Job: pass the motion of a crank pin near the hip to an ear on the knee joint of a powered leg frame.

- Distance between the pins' axes: 348.8 mm. Both are parallel.
- Each pin has a journal 20 mm in diameter and 10 long. It runs in a flanged, PTFE-lined bush, 23 mm outside and 9.8 long overall, with a flange 30 across and 1.5 thick.
- Force along the link: up to 5.1 kN, push or pull, 15 times a minute.
- Between the pins it passes through a slot 11 mm wide in a cover's floor, which limits its thickness.
- Indoors, dry, no greasing.
- 400 a year.

Buckling decides this one. The slot allows 8 mm of thickness with 1.5 mm free on each side, and that also fits the bushes. With a shank 18 wide, the weak way has 18 × 8³ / 12 = 768 mm⁴. In steel a straight pin-ended strut of this length buckles at 13 kN; I count on 11, as the load never runs quite through the middle. That is twice the 5.1 kN. Aluminium of the same size would buckle at 4.4 kN and fail.

So it is laser cut from S355 plate, flat and without bends. The eyes have a radius of 17 mm round bores reamed to 23 for the bushes. The steel left beside a bore is 11 × 8 mm in all, which sees 58 MPa in tension. Fillets of 12 mm lead from the shank into the eyes.

The part in build123d (millimetres):

```python
"""Knee link."""

import math
from collections import namedtuple
from build123d import *

X = Vector(1, 0, 0)
Z = Vector(0, 0, 1)
UP = (Align.CENTER, Align.CENTER, Align.MIN)
Bush = namedtuple("Bush", "bore d length flange flange_t")  # ISO 3547, flanged
LINK_BUSH = Bush(20, 23, 9.8, 30, 1.5)


def polar(length, degrees):
    return length * math.cos(math.radians(degrees)), length * math.sin(math.radians(degrees))


HIP, THIGH_L = (275, 1030), 400  # the hip's axis as (y, z) in the side view, and its distance from the knee's
KNEE = (HIP[0], HIP[1] - THIGH_L)
CRANK, THROW, CRANK_ANGLE = (160, 995), 33, 15
CRANK_PIN = (CRANK[0] + polar(THROW, CRANK_ANGLE)[0], CRANK[1] + polar(THROW, CRANK_ANGLE)[1])
EAR = (-70, 25)  # from the knee
EAR_PIN = (KNEE[0] + EAR[0], KNEE[1] + EAR[1])
ROD_T, ROD_EYE, ROD_W = 8, 17, 18


def at(point, way=Z, across=None):
    """The place whose z axis points that way."""
    return Plane(Vector(point), x_dir=across, z_dir=way).location


def drill(d, points, way, depth):
    with Locations(*[at(p, way) for p in points]):
        Cylinder(d / 2, depth, align=UP, mode=Mode.SUBTRACT)


length = math.dist(CRANK_PIN, EAR_PIN)

with BuildPart() as link:
    with BuildSketch(Plane.YZ) as plan:
        Rectangle(length, ROD_W, align=(Align.MIN, Align.CENTER))
        with Locations((0, 0), (length, 0)):
            Circle(ROD_EYE)
        fillet([v for v in plan.vertices() if abs(abs(v.Y) - ROD_W / 2) < 1e-3], 12)
    extrude(amount=ROD_T / 2, both=True)
    drill(LINK_BUSH.d, [(-ROD_T / 2, y, 0) for y in (0, length)], X, ROD_T)

result = link.part
```
